- Rear half, on the little finger's side, of a toy robot's right hand, which holds a 10 g pencil.
- Datum: seam z = 0 (z rearward), x toward the back of the hand, y up the arm, forearm's end at y = 0.2; mm.
- Front half: 4.8 boss at (7, -8.6) for a 2.3 screw, tip 1 past the seam.
- Pins, 2 diameter: fingers (6.2, -19), thumb (-6, -7.6).
- Finger hub, 6 across, reaches z = 5.9; its 4.2 shank points down the hand and swings 40°, from 18° toward the back of the hand to 22° toward the palm. The thumb's rear face is at z = -0.1.
- Behind each, an O-ring 2 x 1.5, squeezed to 1.2, brakes it.
- Wrist: the hand turns ±90° in a 7.24 bearing, y = 0.2 to 4.65, and must not pull out. An O-ring 7 x 1.5 round the stub at y = 2.45 brakes it.
- A cover lies on the rear face, z = 9.6, with 1.94 pegs, 2 long, at (-1.5, -3.6) and (4, -3.6).
- 60,000 a year.

Splitting the hand along the pins' middle lets each half be a simple ABS moulding with 1.6 mm walls. The wrist shows why it pays: a 7 mm stub with a 9.4 mm flange beyond the bearing could not be pushed through it, but two half stubs are laid into an open forearm and trapped. A solid half stub, though, 3.5 mm deep at the bearing, over twice the wall, would cool slowly and sink out of round. So it is cored from the seam with a half-round groove of 1.9 mm radius, from y = -0.3 to 5.5, which leaves 1.6 mm round the bearing. The front half's designer is asked for the same groove.

The ring seats set the grip. Squeezed to 1.2 mm, the fingers' ring needs its floor at 5.9 + 1.2 = 7.1 mm from the seam, and the thumb's at 1.1 mm. Each ring rests on a 4.8 mm boss, and the walls round it are cut back to 5.6 mm, because a 5 mm ring spreads when pressed. The pins fit in 1.97 mm holes, so they stay put while fingers and thumb turn on them.

The fingers swing in a gap in this half's rim; the thumb needs none here. One screw enters from the rear in a 4.9 mm well, which the cover then hides.

The model, in CadQuery:

```python
"""Right palm back. The palm is drawn in the brief's datum; the result is turned half round y, so that its x runs toward the palm and its z forward."""

import math
import cadquery as cq

WALL = 1.6
DRAFT = 1
BORE_DRAFT = 0.6
CLEAR = 2.5
BOSS = 4.8
WELL, WELL_BOSS, SEAT, SPIGOT = 4.9, 7.2, 2.6, 1  # the head's well; the boss nests in it and locates the halves
GRIP = 0.03
SHAFT = 2
SQUEEZED = 1.2
RING_ROOM = 1.8
OVER = 40  # a height that clears every shell
WRIST_D = 7
WRIST_FLANGE = (9.4, 4.9, 7.1)
PALM = [(-10, -11.5, 3), (-3, -11.5, 2), (1.5, -14, 3), (2, -23, 3.5), (10.5, -23, 3.5), (12.5, -11, 6), (7, -0.3, 3), (-9, -0.3, 3)]
PALM_HALF = 9.6
PALM_SCREW = (7, -8.6)
COVER_PEGS = [(-1.5, -3.6), (4, -3.6)]
KNUCKLE = (6.2, -19)
THUMB_AT = (-6, -7.6)
FINGER_RANGE = 40
FINGER_HUB = 6
FINGER_TONGUE = 5.9
FINGER_OPEN = 18


def slope(degrees):
    return math.tan(math.radians(degrees))


def polar(at, radius, degrees):
    return at[0] + radius * math.cos(math.radians(degrees)), at[1] + radius * math.sin(math.radians(degrees))


def contour(points, z=0, inset=0):
    """A closed outline through corners (x, y, radius), counter-clockwise, set in by inset."""
    corners, bends = [cq.Vector(p[0], p[1], 0) for p in points], []
    for k, corner in enumerate(corners):
        a = (corner - corners[k - 1]).normalized()
        b = (corners[(k + 1) % len(corners)] - corner).normalized()
        turn = math.atan2(a.cross(b).z, a.dot(b))
        inward = cq.Vector(0, 0, 1).cross(a + b).normalized()
        corner = corner + inward * (inset / math.cos(turn / 2))
        r = points[k][2] if len(points[k]) > 2 else 0
        r = r and max(r - math.copysign(1, turn) * inset, 0.2)
        leg = r * abs(math.tan(turn / 2))
        middle = corner + inward * math.copysign(r / math.cos(turn / 2) - r, turn)
        bends.append((corner - a * leg, middle, corner + b * leg, r))
    first = bends[0][0]
    outline = cq.Workplane("XY", origin=(0, 0, z)).moveTo(first.x, first.y)
    for k, (start, middle, end, r) in enumerate(bends):
        if k:
            outline = outline.lineTo(start.x, start.y)
        if r:
            outline = outline.threePointArc((middle.x, middle.y), (end.x, end.y))
    return outline.close().val()


def prism(points, z0, z1, inset=0, draft=DRAFT, bevel=0):
    """An outline drawn from z0 up to z1, narrowing by the draft; bevel chamfers the far edge."""
    lean = slope(draft) * (z1 - z0)
    levels = [(z0, 0), (z1 - bevel, lean), (z1, lean + bevel)] if bevel else [(z0, 0), (z1, lean)]
    return cq.Workplane(obj=cq.Solid.makeLoft([contour(points, z, inset + more) for z, more in levels], True))


def post(at, d, z0, z1, draft=BORE_DRAFT):
    """A boss, peg or core pin that measures d at z0 and widens toward z1 (narrows, if the draft is negative)."""
    height = abs(z1 - z0)
    foot, way = cq.Vector(at[0], at[1], z0), cq.Vector(0, 0, math.copysign(1, z1 - z0))
    if draft == 0:
        return cq.Workplane(obj=cq.Solid.makeCylinder(d / 2, height, foot, way))
    return cq.Workplane(obj=cq.Solid.makeCone(d / 2, d / 2 + slope(draft) * height, height, foot, way))


def bore(at, d, z0, z1):
    """A cored hole that measures d at its mouth z0."""
    return post(at, d, z0, z1, -BORE_DRAFT)


def turned(profile):
    """A solid of revolution about y from (radius, y) corners."""
    return cq.Workplane("XY").polyline(profile).close().revolve(360, (0, 0), (0, 1))


def swing_notch(at, half, start, end, high, reach):
    """The gap in a shell's rim in which a shank of that half width swings; its two sides are the stops."""
    a, b = polar(at, half, start - 90), polar(at, half, end + 90)
    return prism([a, polar(a, reach, start), polar(at, reach * 1.3, (start + end) / 2), polar(b, reach, end), b], -1, high, -slope(DRAFT))


def well_holes(at, play=0.15):
    """The socket for the other half's boss, the screw's hole and the well for its head."""
    return [bore(at, BOSS + play, 0, SPIGOT), post(at, CLEAR, 0, SEAT + 1, 0), post(at, WELL, SEAT, OVER)]


def palm_skin(inset=0):
    return prism(PALM, -1 - inset / 2, PALM_HALF - inset, inset, bevel=0.8)


HAND_PIVOTS = [(KNUCKLE, -FINGER_TONGUE), (THUMB_AT, 0.1)]  # each with its hub's back face, measured forward from the seam

# An O-ring on each pin, in the back half, presses fingers and thumb against the front half.
seats = [(at, SQUEEZED - behind) for at, behind in HAND_PIVOTS]

# The half shell, in which the bosses stay standing
room = palm_skin(WALL).cut(post(PALM_SCREW, WELL_BOSS, 0, OVER))
for at, z in seats:
    room = room.cut(post(at, BOSS, z, OVER))
below = cq.Workplane("XY", origin=(0, 0, -9)).box(300, 300, 9, centered=(True, True, False))
palm = palm_skin().cut(room).cut(below)

# The wrist's stub
flange, low, high = WRIST_FLANGE
stub = turned([(0, -1.2), (WRIST_D / 2, -1.2), (WRIST_D / 2, low - 0.1), (flange / 2, low + 0.1), (flange / 2, high - 0.3), (0, high)])
palm = palm.union(stub.intersect(cq.Workplane("XY").box(18, 18, 9, centered=(True, True, False))))
r, root, end = WRIST_D / 2 - WALL, PALM[-1][1], high - WALL
core = turned([(0, root), (r, root + 0.05), (r, end - 0.05), (0, end)])  # leaves the stub a wall round the bearing; its ends are drafted

# The gaps in which the fingers swing, the screw's well, the rings' seats, the pins and the cover's pegs
holes = [
    swing_notch(KNUCKLE, 2.1, FINGER_OPEN - FINGER_RANGE - 90, FINGER_OPEN - 90, FINGER_TONGUE + 0.15, 9),
    post(KNUCKLE, FINGER_HUB + 0.5, -1, FINGER_TONGUE + 0.15, -DRAFT),
    *well_holes(PALM_SCREW),
    core,
    *[post(at, SHAFT + 2 * RING_ROOM, z, -1) for at, z in seats],
    *[post(at, SHAFT - GRIP, -1, OVER, 0) for at in (KNUCKLE, THUMB_AT)],
    *[post(at, SHAFT, PALM_HALF - 2.2, OVER, 0) for at in COVER_PEGS],
]
for hole in holes:
    palm = palm.cut(hole)

result = palm.rotate((0, 0, 0), (0, 1, 0), 180)
```
